Close the long side of a delivery robot's cargo box, opposite its doors.

The datum is the middle of that side. The box frame is of aluminium tube, 25 mm square with 2 mm walls. Its level bars have their centrelines 219 mm above and below, its uprights 575.5 mm to each side. The end walls' outer faces are 590 mm out, and their edges should be covered. Deck and roof leave a height of 463 mm.

An emergency stop with a 22 mm neck must sit 510 mm toward the nose and 98.5 mm up. When the robot brakes or tilts, cargo may lean on the wall with 740 N, spread out. Rain must stay out (IP44). The wall is fitted after the mechanism inside, and may have to come off again for repair. One per robot, 20 a year.

A flat sheet is enough if the frame holds it all round. The leaning cargo makes 740 N over 1.18 x 0.46 m, about 1.4 kPa. Across the 413 mm between the level bars, 2 mm of aluminium sees some 43 MPa, well below the yield of 5052-H32. It will bow by a few millimetres, which does no harm.

I laser-cut it to 1,180 x 462.6 mm. That covers the end walls' edges and leaves 0.2 mm to deck and roof. Eighteen 4.2 mm holes take sealed blind rivets: six along each level bar at 200 mm, and three along each upright. The wall is bedded in sealant, which keeps the water out between the rivets. To take it off, the rivets are drilled out and the bead is cut.

The wall also serves as the drilling jig for the welded frame, so the holes match. A 22.3 mm hole takes the stop button. The sheet is powder coated.

The part in CadQuery (millimetres):

```python
"""Back wall."""

import cadquery as cq

DECK_Z = 567
DECK_T = 3
BOX_L = 1180
BOX_Z = DECK_Z + DECK_T
ROOF_Z = 1035
BAR = 25
PANEL = 2
BAR_X = BOX_L / 2 - PANEL - BAR / 2
SILL = BOX_Z + BAR / 2
HEADER = ROOF_Z - PANEL - BAR / 2
BOX_MID = (SILL + HEADER) / 2
POST_RIVETS = (-110, 0, 110)
BACK_RIVETS = (-500, -300, -100, 100, 300, 500)
NOSE_BUTTON_X = -510
BUTTON_Z = 900


def both(half):
    return -half, half


def back_rivets():
    return [*((x, z - BOX_MID) for x in BACK_RIVETS for z in (SILL, HEADER)), *((x, z) for x in both(BAR_X) for z in POST_RIVETS)]


width = BOX_L
rivets = back_rivets()
button = -NOSE_BUTTON_X

wall = (
    cq.Workplane("XY")
    .box(width, HEADER - SILL + BAR - 0.4, PANEL, centered=(True, True, False))
    .edges("|Z")
    .fillet(1)
    .faces(">Z")
    .workplane()
    .pushPoints(rivets)
    .hole(4.2)
    .pushPoints([(button, BUTTON_Z - BOX_MID)])
    .hole(22.3)  # for a 22 mm stop button
)

result = wall
```
